We need 6,000 jaws a year for an air gripper; each carries a bolted-on finger and slides 4 mm outward in a greased aluminium T-slot, 16 wide and 7 high before anodising, with an 8.4 mm opening above, whose lower edges are chamfered 0.4. Take z from the slot's floor and x outward from the inner end of the finger seat, which lies at z 15, 8 wide and 21 long, with two M4 screws 12 apart about its middle and a 3 mm key between them; the slot starts at x −7, where its corners have a radius of 7. A wedge that rises and falls drives the jaw both ways: its T head is 7.6 wide and 2.9 thick on a 3.2 mm web, with 3.5 mm free behind the head, and its outer face passes x 4.74 at z 0 and leans inward 35 degrees from vertical; the finger brings 156 N radially, 30 mm above the seat, and centring must repeat within 0.02 mm.

Sliding under a tipping load wants a hard foot, while the finger's threads should stay tough. C45 allows both: I mill the jaw from bar, then harden and grind only the foot and the wedge's groove.

The foot is 15.96 by 6.96 and is ground to match its own slot with 0.01 to 0.02 of play. It runs on 3.5 mm inward past the seat. Without that nose the groove's lips would run out about 1.6 above the floor, and the wedge would have almost nothing to pull on. The groove is 8 wide and 3 deep, which leaves 0.1 of play on the head's thickness, and its lips are 3 thick.

At the finger threads' lower end the neck sees 156 × 38 = 5.9 N·m, about 12 MPa with the holes taken off. The M4 threads are 8 deep, twice their diameter. Four shallow pockets in the foot hold grease.

The part in OpenSCAD (millimetres):

```openscad
// Jaw.

$fn = 96;
EPS = 0.01;

WEDGE_ANGLE = 35;  // from the axis
RUN_OUT = 2;  // pitches drilled past a blind thread
MOUTH = 0.6;  // a thread's countersink is this much wider than the thread
SLOT_W = 16;
SLOT_H = 7;
JAW_INNER = 10;  // from the axis, closed
JAW_L = 21;
JAW_W = 8;  // the finger's seat is 8 h9 wide
JAW_H = 15;
JAW_CHAMFER = 0.5;
FOOT_CHAMFER = 0.4;
JAW_ROOT_R = 0.5;  // where the hardened foot meets the neck
GUIDE_PLAY = 0.04;  // before anodising; each foot is ground to match its anodised slot, with 0.01 to 0.02 of play
FOOT_W = SLOT_W - GUIDE_PLAY;
FOOT_H = SLOT_H - GUIDE_PLAY;
NOSE_L = 3.5;  // the foot runs on inward past the seat
NOSE_W = 12;
GREASE_X = [5, 11];  // grease pockets in the foot's underside and shoulders, between its loaded ends
GREASE_Y = 6.2;
GREASE_R = 2;
GREASE_DEPTH = 0.25;
KEY_W = 3;  // H9 slot for the finger's key
KEY_DEPTH = 2;
FINGER_THREAD = 4;
FINGER_PITCH = 0.7;  // ISO metric coarse thread
FINGER_SPACING = 12;
FINGER_DEPTH = 8;
WEDGE_R = 14.8;  // the groove's floor from the axis, at the height of the jaw's underside
TEE_W = 8;  // the groove's head; its floor and lips are ground, like the wedge's faces
TEE_T = 3;
TEE_NECK = 4;  // its neck, and the lips that the wedge pulls on
LIP_T = 3;


// A blind tapped hole down from the origin: countersink, thread, and the drill's run-out.
module tapped_hole(thread, pitch, depth) {
    r = thread / 2;
    core = (thread - pitch) / 2;
    floor_z = -(depth + RUN_OUT * pitch);
    rotate_extrude()
        polygon([
            [0, EPS], [r + MOUTH / 2, EPS], [r + MOUTH / 2, 0], [r, -MOUTH / 2],
            [r, -depth], [core, -depth], [core, floor_z], [0, floor_z]
        ]);
}

// The tapered nose leads the foot into its slot; the outer end stays square.
module foot_outline(inset = 0) {
    end = JAW_L + FOOT_CHAMFER + EPS;
    intersection() {
        offset(delta = -inset)
            polygon([
                [end, -FOOT_W / 2], [0, -FOOT_W / 2], [-NOSE_L, -NOSE_W / 2],
                [-NOSE_L, NOSE_W / 2], [0, FOOT_W / 2], [end, FOOT_W / 2]
            ]);
        translate([-NOSE_L, -FOOT_W / 2])
            square([NOSE_L + JAW_L, FOOT_W]);
    }
}

// Foot, chamfered along its flanks and round its nose.
module foot() {
    hull() {
        linear_extrude(FOOT_H)
            foot_outline(FOOT_CHAMFER);
        translate([0, 0, FOOT_CHAMFER])
            linear_extrude(FOOT_H - 2 * FOOT_CHAMFER)
                foot_outline();
    }
}

// The root fillet's arc, from the neck's wall down to the foot's shoulder.
function root_arc() = [
    for (a = [180 : 3.75 : 270])
        [JAW_ROOT_R * (1 + cos(a)), FOOT_H + JAW_ROOT_R * (1 + sin(a))]
];

// The neck seen along x.
module neck_front() {
    w = JAW_W / 2;
    for (side = [0, 1])
        mirror([side, 0])
            polygon(concat(
                [[0, 0], [0, JAW_H], [w - JAW_CHAMFER, JAW_H], [w, JAW_H - JAW_CHAMFER]],
                [for (p = root_arc()) [w + p[0], p[1]]],
                [[w + JAW_ROOT_R, 0]]
            ));
}

// The neck seen along y.
module neck_side() {
    polygon(concat(
        [[-JAW_ROOT_R, 0], [JAW_L, 0], [JAW_L, JAW_H - JAW_CHAMFER], [JAW_L - JAW_CHAMFER, JAW_H], [0, JAW_H]],
        [for (p = root_arc()) [-p[0], p[1]]]
    ));
}

// Neck, with its top edges chamfered and its root filleted.
module neck() {
    intersection() {
        translate([-NOSE_L, 0, 0])
            rotate([90, 0, 90])
                linear_extrude(NOSE_L + JAW_L + 1)
                    neck_front();
        rotate([90, 0, 0])
            linear_extrude(FOOT_W, center = true)
                neck_side();
    }
}

// The track of a ball along x.
module grease_pocket() {
    hull()
        for (x = GREASE_X)
            translate([x, 0, 0])
                sphere(GREASE_R);
}

// A cut parallel to the groove's floor, starting at a depth below it.
module groove_cut(below, width, depth) {
    translate([-JAW_H, -width / 2, -below - depth])
        cube([2 * JAW_H, width, depth]);
}

// Slanted T-groove: head, neck, and the face of the lips.
module tee_groove() {
    translate([WEDGE_R - JAW_INNER, 0, 0])
        rotate([0, 90 - WEDGE_ANGLE, 0]) {
            groove_cut(0, TEE_W, TEE_T);
            groove_cut(EPS, TEE_NECK, TEE_T + LIP_T);
            groove_cut(TEE_T + LIP_T, FOOT_W, LIP_T);
        }
}

difference() {
    union() {
        foot();
        neck();
    }

    // grease pockets
    for (side = [-1, 1], z = [GREASE_DEPTH - GREASE_R, FOOT_H + GREASE_R - GREASE_DEPTH])
        translate([0, side * GREASE_Y, z])
            grease_pocket();

    // key slot and threads for the finger
    translate([JAW_L / 2 - KEY_W / 2, -FOOT_W / 2, JAW_H - KEY_DEPTH])
        cube([KEY_W, FOOT_W, KEY_DEPTH + EPS]);
    for (side = [-1, 1])
        translate([JAW_L / 2 + side * FINGER_SPACING / 2, 0, JAW_H])
            tapped_hole(FINGER_THREAD, FINGER_PITCH, FINGER_DEPTH);

    tee_groove();
}
```
